Six hundred of these a year close the short sides of the rim on which a robot's deck rests. The bar fits between two lengthwise bars, 496 mm apart and 15 mm thick, flush with them above and below, and is welded to both. Take the middle of that gap as datum, and measure along the robot from its centre.

- A 4 mm upright wall, from 330 to 334 mm, is welded under the bar. Inside it is the sealed electronics bay.
- The deck's foam gasket lies from 316 to 324 mm and needs a face flat within 0.2 mm.
- Two M10 bolts from a shelf come down through the deck at 342 mm, 161 mm either side of the datum. They reach 14 mm below the rim's top, and water may follow them.

At worst the deck puts 3.4 kN on the bar, spread along it.

The gasket and the bolts set the width. The gasket begins 316 mm from the robot's centre, and the bolt holes end at 347 mm. A 40 mm bar from 315 to 355 mm carries both, with 8 mm of steel outside the threads. The holes open 3 mm outside the upright wall, so water that follows a bolt never enters the bay.

I saw the bar from mild steel flat: it is straight, and the steel welds and taps easily. Welding will pull it out of flat, so the stock starts thicker and its top is faced afterwards, together with its neighbours, down to 15 mm. The M10 holes are also tapped after welding, and give the bolts 14 mm of thread.

Even without the wall under it, 3.4 kN spread over 496 mm gives 211 Nm. On a section modulus of 1,500 mm³ that is 141 MPa, within this steel's 235 MPa.

The part in FreeCAD (millimetres):

```python
"""Cross bar. The origin is in the middle of the bar, 335 mm from the robot's centre, and -y points away from that centre."""

import FreeCAD as App
import Part
from FreeCAD import Vector

RAIL_X = 263
BAR_T = 15
LONG_BAR = 30
CROSS_BAR = 40
BAR_Y = 355
SHELF_BOLT_X = 161
SHELF_BOLT_Y = 342
SIDES = (1, -1)  # right, left

half_length = RAIL_X - LONG_BAR / 2
bar = Part.makeBox(2 * half_length, CROSS_BAR, BAR_T, Vector(-half_length, -CROSS_BAR / 2, -BAR_T / 2))
for side in SIDES:
    bolt = Vector(side * SHELF_BOLT_X, BAR_Y - CROSS_BAR / 2 - SHELF_BOLT_Y, -BAR_T)
    bar = bar.cut(Part.makeCylinder(5, 2 * BAR_T, bolt))

result = bar
Part.show(result)
```
